We need the stationary iron of a ring magnet, 50,000 a year. It must carry 2.4 mWb from one rotating pole ring, round the coil, to another.

Datum: the shaft axis and the top of the flat plate that the piece is fixed to. The pole rings face it at radius 41 and radius 71. Both begin 8 mm above the plate, and the rotor closes over the top at 25 mm. They run at 3,600 rpm and must not touch, but every tenth of clearance costs pull.

The coil on its former fills radius 46.3 to 65.5 and is 18.5 mm high. The lowest 1.5 mm of that is three 2 mm feet at radius 56, and just above them the former's bore has widened to radius 46.5. It will be potted in liquid epoxy, poured from above. Two leads leave at 180° through a bought grommet for an 8 mm hole; they must pass below the outer pole ring. The plate has two locating pips, 6 mm across and 1.2 high, at radius 56, at 100° and 260°. At 180° its edge is cut back to radius 63, to make room for the grommet and the leads.

The flux sets the sheet. In 5 mm DD11 the inner wall keeps 4.65 mm after turning, or 1,276 mm², and carries 2.4 mWb at 1.9 T. With 4 mm sheet it would need 2.4 T, more than this steel carries usefully.

The piece is drawn to a U-shaped ring, which wastes far less steel than turning it from solid. Bends are 3 mm inside and 8 mm outside. Drawn walls are not true enough for a running clearance, so both pole faces are turned, to radius 41.35 and 70.65. That leaves 0.35 mm to each ring. The walls end 24 mm above the plate, 1 mm under the rotor.

The floor must hold liquid resin, so the two pip holes are blind: 6.2 mm across and 1.6 deep, with 1.5 mm of steel left over the drill point. The only opening is the 8 mm lead hole. It slopes 40° down through the outer bend and comes out below the pole ring.

The part in CadQuery (millimetres):

```python
"""Field shell, on the shaft axis; z = 0 lies 6 mm below the top of the plate."""

from math import cos, radians, sin, tan
import cadquery as cq

PLATE_T = 3
PLATE_Z = 3
PIP_ANGLES = (100, 260)
LEAD_ANGLE = 180
PLATE_TOP = PLATE_Z + PLATE_T
COIL_R, SHELL_W, SHELL_T, SHELL_TOP, SHELL_BEND, POLE_GAP = 56, 30, 5, 30, 3, 0.35  # the gap is turned off the drawn walls
PIP_HOLE, PIP_DEPTH, DRILL_ANGLE = 6.2, 1.6, 118  # blind, so that the shell's floor holds the liquid resin
LEAD_HOLE = 8
LEAD_DIP = 40
PIP_TIP = PIP_DEPTH + PIP_HOLE / 2 / tan(radians(DRILL_ANGLE / 2))
FLOOR_Z, CHANNEL = PLATE_TOP + SHELL_T, (COIL_R - SHELL_W / 2, COIL_R + SHELL_W / 2)


def around(r, angle, z=0):
    return (r * cos(radians(angle)), r * sin(radians(angle)), z)


def ring(wall, z):
    """A ring from z to the shell's top, wall inside the shell's outer face."""
    return (
        cq.Workplane("XY", origin=(0, 0, z))
        .circle(CHANNEL[1] - wall)
        .circle(CHANNEL[0] + wall)
        .extrude(SHELL_TOP - z)
    )


def channel(wall):
    """The field shell's U, filled, wall inside its outer face."""
    return ring(wall, PLATE_TOP + wall).faces("<Z").edges().fillet(SHELL_BEND + SHELL_T - wall)


shell = channel(0).cut(channel(SHELL_T)).intersect(ring(POLE_GAP, 0))

pip = (
    cq.Workplane("XZ")
    .polyline([(0, 0), (PIP_HOLE / 2, 0), (PIP_HOLE / 2, PIP_DEPTH), (0, PIP_TIP)])
    .close()
    .revolve(360, (0, 0, 0), (0, 1, 0))
)
for angle in PIP_ANGLES:
    shell = shell.cut(pip.translate(around(COIL_R, angle, PLATE_TOP)))

# The leads' passage, from inside the shell through the outer bend
outlet = (
    cq.Workplane("XY")
    .circle(LEAD_HOLE / 2)
    .extrude(SHELL_BEND + 2 * SHELL_T)
    .rotate((0, 0, 0), (0, 1, 0), 90 + LEAD_DIP)
    .translate((CHANNEL[1] - SHELL_T - SHELL_BEND, 0, FLOOR_Z + SHELL_BEND))
    .rotate((0, 0, 0), (0, 0, 1), LEAD_ANGLE)
)

result = shell.cut(outlet)
```
